A robot's brush head hangs on two round pegs, one at each side, and swings through 8 degrees. Each peg lies in an open half-bearing of the chassis. Design the piece that closes it from above, the same for both sides.

Take the chassis screw hole as the datum, with the peg's axis level with the chassis face around it:

- The hole suits a 2.2 mm screw.
- The peg is 4.4 mm thick. It points at the hole, and reaches from 8.5 to 3.9 mm away from it.
- The head's moving side face is 8.5 mm from the hole.
- The chassis face is 7.6 mm wide and ends 3.2 mm beyond the hole.

When the head strikes a floor edge, each peg may push in any direction with 15 N. Dust is constant, and the bearing gets grease only at assembly. Two go into each robot: 200,000 a year.

One screw is enough here, because the peg itself keeps the cap from turning. The cap is a small PC-ABS moulding, 11.3 × 7.6 × 4 mm, with a half bore at one end and the screw hole near the other.

The bore is 4.6 mm across, which gives the greased peg 0.2 mm of play. It ends 0.4 mm past the peg's tip. The cap also stops 0.4 mm short of the head, so nothing rubs as the head swings in its middle place. A push sideways closes that gap, and the head then bears on the cap.

An upward push of 15 N acts about 6 mm from the screw. At the screw hole the section is 5.1 × 4 mm, and 90 N mm bends it with 7 MPa. The cap pries on its far edge, so the screw sees about 15 × 9.2 / 3.2 = 43 N.

The half bore opens downward, so the core forms it and the tool needs no slide. Both sides take the same cap, turned round.

The part in FreeCAD (millimetres):

```python
"""Pivot cap."""

import FreeCAD as App
import Part
from FreeCAD import Vector
from math import radians, tan

DRAFT = 1
BORE_DRAFT = 0.6
RUN = 0.2  # play of the greased peg in its moulded bore
SMALL_CLEAR = 2.5
ROLLER_CASE_X = 72
HEAD_ARM_T = 3
HEAD_PEG_D = 4.4
HEAD_PEG_L = 4.6
PIVOT_SCREW_X = 83.5


def rect(x0, x1, y0, y1, z, corner):
    """Outline of a rectangle with rounded corners, at height z."""
    up = Vector(0, 0, 1)
    xa, xb, ya, yb = x0 + corner, x1 - corner, y0 + corner, y1 - corner
    return Part.Wire([
        Part.makeLine(Vector(xa, y0, z), Vector(xb, y0, z)),
        Part.makeCircle(corner, Vector(xb, ya, z), up, 270, 360),
        Part.makeLine(Vector(x1, ya, z), Vector(x1, yb, z)),
        Part.makeCircle(corner, Vector(xb, yb, z), up, 0, 90),
        Part.makeLine(Vector(xb, y1, z), Vector(xa, y1, z)),
        Part.makeCircle(corner, Vector(xa, yb, z), up, 90, 180),
        Part.makeLine(Vector(x0, yb, z), Vector(x0, ya, z)),
        Part.makeCircle(corner, Vector(xa, ya, z), up, 180, 270),
    ])


def block(x0, x1, y0, y1, z0, z1, draft, corner):
    """A rounded block that narrows from z0 to z1 by the draft."""
    inset = abs(z1 - z0) * tan(radians(draft))
    foot = rect(x0, x1, y0, y1, z0, corner)
    top = rect(x0 + inset, x1 - inset, y0 + inset, y1 - inset, z1, corner - inset)
    return Part.makeLoft([foot, top], True, True)


HEAD_X = ROLLER_CASE_X + HEAD_ARM_T
CAP_REACH = PIVOT_SCREW_X - HEAD_X - 0.4


def pivot_bore():
    return Part.makeCylinder((HEAD_PEG_D + RUN) / 2, HEAD_PEG_L + 1, Vector(-CAP_REACH - 1, 0, 0), Vector(1, 0, 0))


def make_pivot_cap():
    """The upper half of a pivot of the head, whose peg keeps it from turning; its screw is at the origin."""
    cap = block(-CAP_REACH, 3.2, -3.8, 3.8, 0, 4, DRAFT, 1)
    screw_bore = Part.makeCone(SMALL_CLEAR / 2 - 4 * tan(radians(BORE_DRAFT)), SMALL_CLEAR / 2, 4)
    return cap.cut(pivot_bore()).cut(screw_bore)


result = make_pivot_cap()
Part.show(result)
```
